- Guides the 12 mm f7 chromed rod of an air cylinder at up to 1 m/s, and keeps the rod seal in its place.
- Datum: the cover's mounting face, inward positive.
- Seat in the aluminium cover: 16 H7, from -11.5 to 6.5 mm. There it opens into an 18 mm pocket, from which the bushing is fitted.
- Rod seal: 4 mm long, at the outer end of the same seat; it needs a little end play.
- A cushion ring on the rod comes as near as 8.5 mm.
- Loads: seal friction in both directions; side loads are carried elsewhere.
- Grease must last for life, as the air is unoiled.
- 20,000 a year, -10 to 60 °C.

Bronze runs well on chromed steel with little grease, and a plain round part like this is turned from tube, with outside, bore and groove in one chucking.

The neighbours leave 16 mm of length, and the bushing takes 15 mm of it. From -7 mm the bushing gives the seal 0.5 mm of end play, and at 8 mm it stops 0.5 mm short of the cushion ring. A flange of 17.6 x 1.5 mm lands on the pocket's floor and sets that position.

Nothing but the fit stops the bushing from following the rod inward. The outside is therefore 16.05 h7, which is 0.014 to 0.05 mm tight in the seat. A cone at the leading end starts it straight.

The bore is turned to 12.05 mm and closes by about 0.02 mm when pressed in, leaving the rod about 0.05 mm of play. A groove 2 mm wide and 0.5 mm deep, halfway along, stores grease.

The part in build123d (millimetres):

```python
"""Bushing. Guides the rod, stores its grease and retains the rod seal.

z runs inward from the bushing's outer end, which lies at -7 mm from the cover's mounting face.
"""

from build123d import *

EDGE = 0.3  # broken edges
LEAD = 0.5  # lead-in chamfers
BUSH_D, BUSH_L, BUSH_PRESS = 16, 15, 0.05  # seat bored to H7, bushing turned to h7
BUSH_BORE = 12.05  # closes by 0.02 as it is pressed in
BUSH_FLANGE_D, BUSH_FLANGE_L = 17.6, 1.5  # stops on the pocket's floor
BUSH_LEAD_L = 0.8  # of the cones on seat and bushing
GREASE_GROOVE_D, GREASE_GROOVE_W = 13, 2


def half_section(points, plane=Plane.XZ):
    """The closed outline (radius, height) of a round piece or hole."""
    with BuildSketch(plane, mode=Mode.PRIVATE) as section:
        with BuildLine():
            Polyline(*points, close=True)
        make_face()
    return section.sketch


outside, bore, collar = (BUSH_D + BUSH_PRESS) / 2, BUSH_BORE / 2, BUSH_L - BUSH_FLANGE_L
section = half_section([
    (bore + EDGE, 0), (outside - EDGE, 0), (outside, BUSH_LEAD_L), (outside, collar), (BUSH_FLANGE_D / 2, collar),
    (BUSH_FLANGE_D / 2, BUSH_L), (bore + LEAD, BUSH_L), (bore, BUSH_L - LEAD), (bore, EDGE)])
with BuildPart() as bush:
    revolve(section)
    with Locations((0, 0, BUSH_L / 2)):
        Cylinder(GREASE_GROOVE_D / 2, GREASE_GROOVE_W, mode=Mode.SUBTRACT)

result = bush.part
```
